Low at the front of a small underwater vehicle, a cross bar ties two side frames together and carries whatever is hung on the bow. Dimensions are in mm from the bar's middle, port positive.

- Side frames: inner faces at ±280, each with two 6.6 holes, 23 apart fore and aft and 16 above the ground.
- Six steel ballast blocks behind it, 1 kg each and 76 wide, flat against the bar from 8 to 38 above the ground, centred at ±39, ±117 and ±195. Each has two 6.6 holes 40 apart, 16 above the ground. They come off and go back on for many dives.
- A probe clamp on top, centred at 210, with four 5.5 holes at ±25 by ±14. The probe is pushed against steel with up to 440 N.
- Tools of up to 10 kg in air on the front, on M8 bolts; 240 N when hoisted in a swell.
- Sea water; it should not add weight there.
- Forty are needed each year.

A plain bar does this job: polypropylene, 560 x 46 x 32 mm, sawn to length and drilled. It floats, and no profile has to be cut.

A 240 N tool load at mid-span gives 240 x 560 / 4 = 34 N m. Through the widest nut hole the section is about 5,800 mm³, so the stress is under 6 MPa against a yield of about 25.

The ballast screws are undone often and would strip threads cut in plastic. They run into steel barrel nuts in cross holes. Those holes are 9.8 mm for a 10 mm nut, so the nuts stay put when the blocks are off. The frame joints use the same nuts in 10.2 mm holes, 13 mm from each end.

The clamp is seldom removed, so its four M5 screws cut straight into the bar, in holes 15 mm deep. Four 9 mm holes run through from the front for tools, at ±84 and ±247. Each has a steel M8 barrel nut, 12 x 20 mm, pressed into a cross hole from the top: 11.8 mm wide, 26 mm deep and 16 mm behind the front face. The nuts go in before the clamp, whose edge covers 1 mm of the port outer cross hole.

Plain nuts behind the bar would not fit with the ballast on. The inner two holes come out behind the blocks at ±117, which start at ±79, and a 16 mm washer there would also overlap the blocks at ±39 by 1 mm. Behind the starboard outer hole, a trim weight on the side frame leaves 9 mm, and a washer and lock nut take 11. Tool bolts must reach 22 to 45 mm into the bar, so that they fill the nut and stay clear of the blocks.

The model, in build123d:

```python
"""Bow member. The origin is the middle of its underside, which is level with the ground; x points to port, y aft and z up."""

from build123d import *

def four(x, y):
    return [(x, y), (-x, y), (-x, -y), (x, -y)]


CLEAR = {3: 3.4, 4: 4.5, 5: 5.5, 6: 6.6, 8: 9, 10: 11}  # ISO 273 medium
SUNK_HEAD = 2.24  # ISO 10642: head over thread
WIDTH = 600
SIDE_T = 20
INSIDE = WIDTH / 2 - SIDE_T
BARREL_D, BARREL_L, BARREL_IN = 10, 20, 13  # barrel nuts and their distance from the joint
MEMBER_W = 46
MEMBER_H = 32
MEMBER_SCREW = 11.5
BARREL_GRIP = 0.2  # the ballast's and the tools' nuts are pressed into the polypropylene by so much
BALLAST_NUT_IN = 16
BALLAST_X, BALLAST_SCREWS = [side * (39 + 78 * k) for k in range(3) for side in (1, -1)], (-20, 20)
BALLAST_PLACES = [(BALLAST_X, 1), (BALLAST_X[:2], 1), (BALLAST_X[:2], -1)]  # the blocks' places and the face they hang on, 1 aft or -1 forward; this bar has the first row, and the other two rows belong to other cross members
BARREL_WALL = 24
PROBE_X = 210
CLAMP_SCREWS = four(25, 14)
TOOL_X = (-247, -84, 84, 247)
TOOL_NUT_D, TOOL_NUT_IN = 12, 16  # M8 barrel nuts, as long as the others, and their distance from the front face
CUT = Mode.SUBTRACT
ABOVE = (Align.CENTER, Align.CENTER, Align.MIN)
BELOW = (Align.CENTER, Align.CENTER, Align.MAX)
UP = (0, 0, 1)
FORE = (0, -1, 0)


def on(point, normal=UP):
    """A place at a point of a face, with z along the face's normal."""
    return Location(Plane(origin=point, z_dir=normal))


def level(spots, z, normal=UP):
    """Places at (x, y) spots of a level face."""
    return [on((x, y, z), normal) for x, y in spots]


def holes(places, diameter, depth, counterbore=None, sunk_for=None):
    """Feature: holes into the faces at these places, with a counterbore (diameter, depth) or the countersink of a screw size."""
    with Locations(*places):
        Cylinder(diameter / 2, depth, align=BELOW, mode=CUT)
        if counterbore:
            Cylinder(counterbore[0] / 2, counterbore[1], align=BELOW, mode=CUT)
        if sunk_for:
            rim = SUNK_HEAD * sunk_for / 2
            Cone(diameter / 2, rim, rim - diameter / 2, align=BELOW, mode=CUT)


def ballast_nuts(places, face):
    return [(x + offset, face * (MEMBER_W / 2 - BALLAST_NUT_IN)) for x in places for offset in BALLAST_SCREWS]


def member(places, face):
    """Feature: a cross member with two barrel nuts at each end, and two for each ballast block, which are pressed in so that they stay when it is off."""
    Box(2 * INSIDE, MEMBER_W, MEMBER_H, align=ABOVE)
    holes(level(four(INSIDE - BARREL_IN, MEMBER_SCREW), MEMBER_H), BARREL_D + 0.2, (MEMBER_H + BARREL_L) / 2)
    holes([on((x, y, MEMBER_H / 2), (x, 0, 0)) for x, y in four(INSIDE, MEMBER_SCREW)], CLEAR[6], BARREL_WALL)
    holes(level(ballast_nuts(places, face), MEMBER_H), BARREL_D - BARREL_GRIP, (MEMBER_H + BARREL_L) / 2)
    holes([on((x, face * MEMBER_W / 2, MEMBER_H / 2), (0, face, 0)) for x, _ in ballast_nuts(places, face)], CLEAR[6], BALLAST_NUT_IN + 11)


with BuildPart() as bar:
    member(*BALLAST_PLACES[0])
    holes(level([(PROBE_X + x, y) for x, y in CLAMP_SCREWS], MEMBER_H), 5, 15)
    holes([on((x, -MEMBER_W / 2, MEMBER_H / 2), FORE) for x in TOOL_X], CLEAR[8], MEMBER_W)  # for tools
    holes(level([(x, TOOL_NUT_IN - MEMBER_W / 2) for x in TOOL_X], MEMBER_H), TOOL_NUT_D - BARREL_GRIP, (MEMBER_H + BARREL_L) / 2)  # for the tools' barrel nuts

result = bar.part
```
